- Swings a pair of rods from a delta robot's shoulder, from 35° above level to 85° below.
- Datum: shoulder axis, in the plane midway between the rods.
- Reducer output: face 22 mm to the drive side, 63 mm across, seven M6 and one 6 mm dowel on a 50 mm circle, the dowel toward the elbow. The reducer's fixed case starts 6 mm behind that face.
- Elbow, 375 mm out: two ball studs, M10 × 15, seated 16 mm to either side.
- Stop buffers, 30 mm across, meet the upper side 60 mm out and the underside 64 mm out.
- A 6 mm gauge pin passes through, 63 mm out.
- A cap with a 73 mm spigot, 5 mm deep, closes the screws' side, 22 mm from the datum; its M5 post stands on the axis.
- Peak torque 250 N m. Low inertia matters.
- 450 a year, low tooling cost.

The arm has to be light, yet take 250 N m at the root. A hollow beam does that, and a sand casting in A356, treated to T6, gives one without a costly tool.

The bending moment fades toward the elbow, so the section does too: 71 mm high at 70 mm from the shoulder, 26 mm at 340. Walls are 4 mm. The core is held through three holes in the upper side, drilled to 18 mm and plugged. They are the weak sections, at about 30 MPa nominal under peak torque, against 165 MPa proof.

The metal stays solid up to 70 mm out, where the gauge pin passes. The hub is 98 mm across, with a 14 mm web under the seven screws and a recess 3 mm deep that centres it on the output. It ends 3 mm short of the reducer's case. The elbow is a solid boss, milled on both sides and tapped through its 32 mm, so both studs share one thread.

The model, in CadQuery:

```python
"""Upper arm."""

import math
import cadquery as cq

UPPER_ARM = 375
CLEAR = {3: 3.4, 4: 4.5, 5: 5.5, 6: 6.6, 8: 9, 16: 17.5}
LEAD_IN = 0.5
DOWEL_PLAY = 0.04  # an oversize reamer, where it slips in together with a second dowel or a pilot
ZERO_PIN_R = 63
ZERO_PIN_D = 6
OUTPUT_FACE, OUTPUT_D, OUTPUT_PCD, OUTPUT_DOWEL = 22, 63, 50, (6, 16)
ARM_ROWS = [  # x, underside, back, half width
    (0, -44, 45, 20), (35, -34, 47, 20), (70, -23, 48, 20), (105, -14, 49, 20), (140, -6, 49, 19), (175, 0, 49, 19), (210, 4, 47, 18),
    (245, 6, 45, 18), (280, 7, 41, 17), (312, 6, 36, 16), (340, 4, 30, 15), (362, -2, 22, 14), (379, -8, 11, 13),
]
ARM_FULLNESS, ARM_WALL, ARM_HOLLOW = 4, 4, (70, 340)
CORE_PRINTS = (92, 178, 292)
CORE_PLUG_D = 18
PLUG_HOLE_DEPTH = 14
HUB_D, HUB_BACK, HUB_FRONT = 98, -25, 22
HUB_POCKET_D, HUB_POCKET_FLOOR, HUB_WEB, HUB_SEAT_D = 76, 1, -8, 64
TIP_D, STUD_SEAT = 29, 16
STUD_SIZE = 10


def spin(profile):
    """Revolves a half section of (radius, z) about Z."""
    return cq.Workplane("XZ").polyline(profile).close().revolve(360, (0, 0, 0), (0, 1, 0))


def level(z):
    """A plane at that height to drill from; x and y stay the piece's own."""
    return cq.Workplane("XY", origin=(0, 0, z))


def reamed(d, depth):
    """A flat-bottomed hole that goes up from z = 0, with a lead-in."""
    return spin([(0, 0), (d / 2 + LEAD_IN, 0), (d / 2, LEAD_IN), (d / 2, depth), (0, depth)])


def slope(degrees):
    return math.tan(math.radians(degrees))


def arm_row(x):
    a, b = next(pair for pair in zip(ARM_ROWS, ARM_ROWS[1:]) if pair[1][0] >= x)
    return [u + (v - u) * (x - a[0]) / (b[0] - a[0]) for u, v in zip(a, b)]


def arm_section(row, grow=0):
    """A full oval, between an ellipse and a rectangle."""
    x, under, back, half = row
    power = lambda v: math.copysign(abs(v) ** (2 / ARM_FULLNESS), v)
    ways = [(math.cos(math.radians(a)), math.sin(math.radians(a))) for q in range(0, 360, 90) for a in (q + 3, q + 20, q + 45, q + 70, q + 87)]
    points = [((under + back) / 2 + ((back - under) / 2 + grow) * power(c), (half + grow) * power(s)) for c, s in ways]
    return cq.Workplane("YZ", origin=(x, 0, 0)).spline(points[7:] + points[:7], periodic=True, makeWire=True).val()


def arm_beam():
    return cq.Workplane(obj=cq.Solid.makeLoft([arm_section(row) for row in ARM_ROWS]))


def arm_hollow():
    rows = [row for row in ARM_ROWS if ARM_HOLLOW[0] <= row[0] <= ARM_HOLLOW[1]]
    return cq.Workplane(obj=cq.Solid.makeLoft([arm_section(row, -ARM_WALL) for row in rows], True))


def arm_casting():
    """The arm's outside as it leaves the sand; it parts at z = 0."""
    r, pocket, tip, lean = HUB_D / 2, HUB_POCKET_D / 2, TIP_D / 2, slope(2)
    back, front, seat = HUB_BACK, HUB_FRONT, STUD_SEAT
    hub = spin([(0, back), (r + back * lean, back), (r, 0), (r - front * lean, front), (0, front)])
    floor = HUB_POCKET_FLOOR
    hub_pocket = (
        cq.Workplane("XZ")
        .moveTo(0, floor)
        .lineTo(pocket - 5, floor)
        .radiusArc((pocket - 1, floor + 4), -4.2)
        .lineTo(pocket, front)
        .lineTo(0, front)
        .close()
        .revolve(360, (0, 0, 0), (0, 1, 0))
    )
    boss = spin([(0, -seat), (tip - seat * lean, -seat), (tip, 0), (tip - seat * lean, seat), (0, seat)])
    return arm_beam().union(hub).cut(hub_pocket).union(boss.translate((UPPER_ARM, 0, 0)))


thick = HUB_WEB + OUTPUT_FACE
arm = arm_casting().cut(arm_hollow())

# hub
arm = (
    arm
    .cut(level(HUB_POCKET_FLOOR).circle(HUB_SEAT_D / 2).extrude(HUB_WEB - HUB_POCKET_FLOOR))
    .cut(reamed(OUTPUT_D, -HUB_BACK - OUTPUT_FACE).translate((0, 0, HUB_BACK)))
    .cut(level(HUB_WEB).polarArray(OUTPUT_PCD / 2, 45, 270, 7).circle(CLEAR[6] / 2).extrude(-thick))
    .cut(reamed(OUTPUT_DOWEL[0] + DOWEL_PLAY, thick).translate((OUTPUT_PCD / 2, 0, -OUTPUT_FACE)))
    .cut(level(HUB_FRONT).center(ZERO_PIN_R, 0).circle(ZERO_PIN_D / 2).extrude(HUB_BACK - HUB_FRONT))
    .cut(level(HUB_WEB).circle(5 / 2).extrude(-thick))
)

# stud
arm = arm.cut(level(STUD_SEAT).center(UPPER_ARM, 0).circle(STUD_SIZE / 2).extrude(-2 * STUD_SEAT))

# core plugs
for x in CORE_PRINTS:
    plug_hole = cq.Workplane("XZ", origin=(x, arm_row(x)[2] + 4, 0)).circle(CORE_PLUG_D / 2).extrude(PLUG_HOLE_DEPTH)
    arm = arm.cut(plug_hole)

result = arm
```
